- Carries the magnetic flux round the outside of a breaker's trip coil.
- Datum: the coil's axis (x = 0, forward positive), the lower seat (y = 0, up) and the case's middle plane (z = 0).
- The coil is 9.6 mm across and lies between y 1.1 and 18.5.
- Below, a plastic tube 7.1 mm in diameter comes up through the yoke. Above, a steel core has a 6.8 mm shoulder at y 18.5 and a spigot 3.6 mm in diameter and 0.8 mm long.
- The case is 15.0 mm wide inside.
- The other pole's conductor passes at x −6.3; stay 1 mm clear.
- A rivet along z stands at x 9.2, y 12.7. Its plastic boss is jointed at z ±5.8. Beside it, from y 9 to 16.4, keep at least 1.5 mm inside those joints.
- 500,000 a year, indoors.

Flux needs a short path in soft steel, so the yoke is a U of DC01, 0.8 mm thick, pierced and blanked flat, then formed and zinc plated. The back stands 5.5 mm from the axis, 0.7 mm clear of the coil, and is 14.6 mm wide to use the case's width.

The lower limb has a 7.2 mm hole for the tube, and the upper one a 3.7 mm hole for the core's spigot. The core's shoulder lies flat against the upper limb, which gives the flux a good joint. Both limbs are rounded off at their free ends. The lower one ends at x −4.8, 1.5 mm from the other pole's conductor.

Beside the rivet the back narrows to 8.0 mm over a length of 7.4 mm, so its edges stay 1.8 mm inside the boss's joints. That waist has 6.4 mm² of steel. The upper lug, 6.8 mm wide, has 5.4 mm², so the waist is not the tightest place for the flux.

The model, in FreeCAD:

```python
"""Yoke."""

import FreeCAD as App
import Part
from FreeCAD import Vector

SIDES = (1, -1)
YOKE_RIVET = (51.3, 31.9)
YOKE_Y, YOKE_H, YOKE_T, YOKE_BACK, YOKE_REACH, YOKE_W = 19.2, 19.3, 0.8, 6.3, 4.8, 14.6
WAIST_Y, WAIST_L, WAIST_W = YOKE_RIVET[1] - YOKE_Y, 7.4, 8  # the yoke's waist keeps 3.7 mm of creepage to its rivet
BOBBIN_D = 7.1
SPIGOT_D = 3.6
CAP_D = 6.8
BEND_IN = 0.5
BEND_OUT = BEND_IN + YOKE_T


def tongue(y, r, hole_d):
    """A round-ended tongue with a hole, its upper face at y."""
    sides = Part.makePolygon([Vector(0, y, r), Vector(r, y, r), Vector(r, y, -r), Vector(0, y, -r)])
    end = Part.Arc(Vector(0, y, -r), Vector(-r, y, 0), Vector(0, y, r)).toShape()
    plate = Part.Face(Part.Wire(sides.Edges + [end])).extrude(Vector(0, -YOKE_T, 0))
    return plate.cut(Part.makeCylinder(hole_d / 2, YOKE_T, Vector(0, y - YOKE_T, 0), Vector(0, 1, 0)))


def line(x1, y1, x2, y2):
    """A straight edge of the strip's profile."""
    return Part.makeLine(Vector(x1, y1, 0), Vector(x2, y2, 0))


def bend(y, r, start):
    """A quarter circle of the strip's profile, centred at height y, from the angle start."""
    return Part.makeCircle(r, Vector(YOKE_BACK - BEND_OUT, y, 0), Vector(0, 0, 1), start, start + 90)


# the bent strip
profile = Part.Wire([
    line(YOKE_REACH, 0, YOKE_BACK - BEND_OUT, 0),
    bend(BEND_OUT, BEND_OUT, 270),
    line(YOKE_BACK, BEND_OUT, YOKE_BACK, YOKE_H - BEND_OUT),
    bend(YOKE_H - BEND_OUT, BEND_OUT, 0),
    line(YOKE_BACK - BEND_OUT, YOKE_H, CAP_D / 2, YOKE_H),
    line(CAP_D / 2, YOKE_H, CAP_D / 2, YOKE_H - YOKE_T),
    line(CAP_D / 2, YOKE_H - YOKE_T, YOKE_BACK - BEND_OUT, YOKE_H - YOKE_T),
    bend(YOKE_H - BEND_OUT, BEND_IN, 0),
    line(YOKE_BACK - YOKE_T, YOKE_H - BEND_OUT, YOKE_BACK - YOKE_T, BEND_OUT),
    bend(BEND_OUT, BEND_IN, 270),
    line(YOKE_BACK - BEND_OUT, YOKE_T, YOKE_REACH, YOKE_T),
    line(YOKE_REACH, YOKE_T, YOKE_REACH, 0),
])
yoke = Part.Face(profile).extrude(Vector(0, 0, YOKE_W))
yoke.translate(Vector(0, 0, -YOKE_W / 2))

# the waist
for side in SIDES:
    corner = Vector(
        YOKE_BACK - 2 * YOKE_T,
        WAIST_Y - WAIST_L / 2,
        side * YOKE_W / 2 - (YOKE_W - WAIST_W) / 2,
    )
    yoke = yoke.cut(Part.makeBox(4 * YOKE_T, WAIST_L, YOKE_W - WAIST_W, corner))

yoke = yoke.fuse(tongue(YOKE_H, CAP_D / 2, SPIGOT_D + 0.1))
yoke = yoke.fuse(tongue(YOKE_T, YOKE_REACH, BOBBIN_D + 0.1))  # rounded off, away from the neutral contact

result = yoke.removeSplitter()
Part.show(result)
```
